- One of two cheeks that hold a transport wheel behind a display figure's stand. This one stands on the figure's left of each wheel.
- Datum: rear face of a 40 mm high bar, at the centre of its horizontal slot, which takes M5 slot nuts. The floor is 23 mm below.
- Axle: M8, 42 mm behind the bar's face and 19.5 mm above the slot's centre. It clamps a 12 mm sleeve between this bracket and its partner.
- Wheel: 75 mm diameter, 25 mm wide; the sleeve is 28 mm long. Nothing may reach past the tyre when the figure is tipped back.
- Load: a quarter of 22 kg, tripled for door sills: 160 N at the axle, in the wheel's plane.
- Indoors, visible, scuffed. 80 a year.

A cheek and a foot at right angles do the whole job, so this is one laser-cut blank with one bend, in 3 mm S235, powder coated against scuffs.

The foot turns away from the wheel, which leaves its M5 screw open to a key, 15 mm from the cheek's inner face. It is 30 mm high, so the 160 N at the axle pries on the screw with 160 × 42 / 15 = 450 N, which is little for an M5. At the bend the cheek sees 160 × 36 / (3 × 30² / 6) = 13 MPa.

From the foot the cheek slopes up to the axle's 8.4 mm hole and ends about 10 mm beyond it, some 27 mm inside the tyre. One screw alone could let the bracket twist on the bar; the clamped axle and sleeve tie it to its partner. The partner is the same blank folded the other way, so both hands share one cutting file.

CAD program (CadQuery, mm):

```python
"""Wheel bracket B."""

import math
import cadquery as cq

CLEAR = {2: 2.2, 2.5: 2.7, 3: 3.4, 4: 4.5, 5: 5.5, 6: 6.6, 8: 9}
WHEEL_REACH = 42
WHEEL_RISE = 19.5
WHEEL_BRACKET_T, WHEEL_SCREW = 3, 15


def make_wheel_bracket_b():
    """x up, y backward: the cheek that holds the axle, and the foot that lies on the rear bar."""
    t, root, foot = WHEEL_BRACKET_T, 2 * WHEEL_BRACKET_T, 15
    corners = [(-foot, root), (foot, root), (WHEEL_RISE + 10, WHEEL_REACH - 10, 20), (WHEEL_RISE + 10, WHEEL_REACH + 10, 9), (WHEEL_RISE - 9, WHEEL_REACH + 10, 9), (-foot, 14, 6)]

    cheek = cq.Workplane("XY").polyline([p[:2] for p in corners]).close().extrude(-t)
    for x, y, radius in (p for p in corners if len(p) == 3):
        cheek = cheek.edges("|Z").edges(cq.selectors.NearestToPointSelector((x, y, -t / 2))).fillet(radius)
    axle = cq.Workplane("XY").center(WHEEL_RISE, WHEEL_REACH).circle(8.4 / 2).extrude(-t)

    # The bend and the foot, seen from the side
    s = math.sqrt(0.5)
    flange = (
        cq.Workplane("YZ")
        .moveTo(root, 0)
        .threePointArc((root - root * s, -root + root * s), (0, -root))
        .lineTo(0, -root - 20)
        .lineTo(t, -root - 20)
        .lineTo(t, -root)
        .threePointArc((root - t * s, -root + t * s), (root, -t))
        .close()
        .extrude(foot, both=True)
        .faces("<Z").edges("|Y").fillet(4)
    )
    screw = cq.Workplane("XZ").center(0, -WHEEL_SCREW).circle(CLEAR[5] / 2).extrude(-t)

    return cheek.cut(axle).union(flange.cut(screw))


result = make_wheel_bracket_b()
```
